This body joins all units of a rail-guided welding carriage, 300 a year; x runs across the rail from its middle, y along it, z up from the body's underside. A wheel block lies below (M5 at x -66/-36, y ±13; 4 mm dowels at x -51, y ±13), a control box on top at z 35 (M4 at x -9/39, y -44/36), a side plate at x -76 (M5 at y ±22, z 10/26), handle posts at y ±48 (M5 at x -70/-54, z 10), and at y 48 a torch arm bringing 50 N and 12 N m (M6 at x -24/10, z 9/26; dowels at x -29/15, z 17.5). At y -48 a release boss enters with a 20 mm spigot, 8 mm long, at x 12, z 19 (M5 19 mm either side); behind it a cam sweeps 22 mm round that axis, a motor cradle tilts up beyond x 12, its low rear part rising above z 0 forward of y 22, and switch wires from both ends must reach the box.

Everything bolts to this piece from five sides, so I mill it from one 6061 plate, 131 × 96 × 35 mm. A welded frame would need machining on the same faces afterwards.

A bay open toward the motor takes cam and cradle. It starts at x -17, 7 mm beyond the cam's sweep, and runs from y -40 to y 26, past the place where the cradle's low part rises. Its corners have 6.5 mm radii for a 12 mm cutter. This leaves a front wall of 8 mm, exactly the spigot's length, and a rear limb of 22 mm, which carries the torch arm.

The arm's 12 N m acts in the plane of its joint. On dowels 44 mm apart that is 270 N each, so the M6 screws only have to clamp.

The block's screws go in from above, with heads sunk 10 mm. One of the block's dowels meets a hole and the other a slot. The wires run in a groove 5 mm wide and 4 mm deep along the underside, and rise through a 14 mm hole.

The part in CadQuery (millimetres):

```python
"""Chassis; its underside lies at z = 104, x and y are as in the brief."""

import cadquery as cq

BOTH = (-1, 1)
PITCH = {2: 0.4, 3: 0.5, 4: 0.7, 5: 0.8, 6: 1, 8: 1.25}  # ISO metric coarse
CLEAR = {3: 3.4, 4: 4.5, 5: 5.5, 6: 6.6}  # ISO 273 medium
LEAD_IN = 0.4
WIDE_CORNER = 6.5
DOWEL = 4
SLOT_PLAY = (1, 0.06)  # of each pair of dowels one sits in a slot, with this room along and across
CHASSIS_X, CHASSIS_Y, CHASSIS_Z = (-76, 55), (-48, 48), (104, 139)
BAY_X, BAY_Y = -17, (-40, 26)  # opening for cam and cradle
BLOCK_SCREWS, BLOCK_SEAT = [(x, 13 * s) for x in (-66, -36) for s in BOTH], 25  # from above, and the metal under their heads
BLOCK_DOWELS = [(-51, 13 * s) for s in BOTH]
WIRE_WAY, WIRE_WAY_D, WIRE_GROOVE = (-26, 0), 14, (5, 4)  # the limit switches' wires run under the chassis and up into the box
SIDE_SCREWS = [(22 * s, z) for s in BOTH for z in (114, 130)]
POST_W = 28
POST_X = CHASSIS_X[0] + POST_W / 2
POST_SCREWS = [(8 * s, 10) for s in BOTH]
CAM_X, CAM_Z = 12, 123
BOSS_SPIGOT = 20
BOSS_SCREWS = 19
BOX_SCREWS = [(x, y) for x in (-9, 39) for y in (-44, 36)]
CROSS_AT = cq.Vector(-88, 100, 200)
CROSS_SET = 81
SUPPORT_X = CROSS_AT.x + CROSS_SET
SUPPORT_SCREWS = [(SUPPORT_X + 17 * s, z) for s in BOTH for z in (113, 130)]
SUPPORT_DOWELS = [(SUPPORT_X + 22 * s, 121.5) for s in BOTH]


def length(limits):
    return limits[1] - limits[0]


def tapped(body, side, points, d, depth):
    """Blind tapped holes, each on a deeper core hole."""
    return (
        body.copyWorkplane(side)
        .pushPoints(points)
        .hole(d - PITCH[d], depth + 2 * PITCH[d])
        .pushPoints(points)
        .hole(d, depth)
    )


def reamed(body, side, points, d, depth):
    """Reamed or bored holes with a lead-in."""
    return body.copyWorkplane(side).pushPoints(points).cskHole(d, d + 2 * LEAD_IN, 90, depth)


low, top = CHASSIS_Z
front, rear = CHASSIS_Y

# workplanes on the outer faces, normals outward
above = cq.Workplane("XY", origin=(0, 0, top))
below = cq.Workplane("YX", origin=(0, 0, low))  # takes (y, x)
end = cq.Workplane("ZY", origin=(CHASSIS_X[0], 0, 0))  # takes (z, y)
front_side = cq.Workplane("XZ", origin=(0, front, 0))  # takes (x, z)
rear_side = cq.Workplane("ZX", origin=(0, rear, 0))  # takes (z, x)

bay = (
    cq.Workplane("XY")
    .box(CHASSIS_X[1] - BAY_X, length(BAY_Y), top - low, centered=False)
    .edges("|Z and <X")
    .fillet(WIDE_CORNER)
    .translate((BAY_X, BAY_Y[0], low))
)
groove = (
    cq.Workplane("XY", origin=(WIRE_WAY[0], 0, low))
    .box(WIRE_GROOVE[0], length(CHASSIS_Y), WIRE_GROOVE[1], centered=(True, True, False))
)
chassis = (
    cq.Workplane("XY")
    .box(length(CHASSIS_X), length(CHASSIS_Y), top - low, centered=False)
    .translate((CHASSIS_X[0], front, low))
    .cut(bay)
    .cut(groove)
)

# from above
chassis = tapped(chassis, above, BOX_SCREWS, 4, 10)
chassis = (
    chassis.copyWorkplane(above)
    .pushPoints(BLOCK_SCREWS)
    .cboreHole(CLEAR[5], 10, top - low - BLOCK_SEAT, top - low)
)
chassis = reamed(chassis, above, [WIRE_WAY], WIRE_WAY_D, top - low)

# for two dowels that are pressed into the mating piece: a slot takes up the scatter of their distance, and a reamed hole locates
(slot_x, slot_y), (dowel_x, dowel_y) = BLOCK_DOWELS
chassis = (
    chassis.copyWorkplane(below)
    .pushPoints([(slot_y, slot_x)])
    .slot2D(DOWEL + SLOT_PLAY[0], DOWEL + SLOT_PLAY[1])
    .cutBlind(-7)
    .edges(
        cq.selectors.BoxSelector(
            (slot_x - DOWEL, slot_y - DOWEL, low - 0.1),
            (slot_x + DOWEL, slot_y + DOWEL, low + 0.1),
        )
    )
    .chamfer(LEAD_IN)
)
chassis = reamed(chassis, below, [(dowel_y, dowel_x)], DOWEL, 7)

# from the sides
chassis = tapped(chassis, end, [(z, y) for y, z in SIDE_SCREWS], 5, 13)
chassis = tapped(chassis, front_side, [(POST_X + x, low + z) for x, z in POST_SCREWS], 5, 14)
chassis = tapped(chassis, rear_side, [(low + z, POST_X + x) for x, z in POST_SCREWS], 5, 14)
chassis = tapped(chassis, rear_side, [(z, x) for x, z in SUPPORT_SCREWS], 6, 13)
chassis = reamed(chassis, rear_side, [(z, x) for x, z in SUPPORT_DOWELS], DOWEL, 6)
chassis = reamed(chassis, front_side, [(CAM_X, CAM_Z)], BOSS_SPIGOT, BAY_Y[0] - front)
chassis = (
    chassis.copyWorkplane(front_side)
    .pushPoints([(CAM_X + s * BOSS_SCREWS, CAM_Z) for s in BOTH])
    .hole(5, BAY_Y[0] - front)
)

result = chassis
```
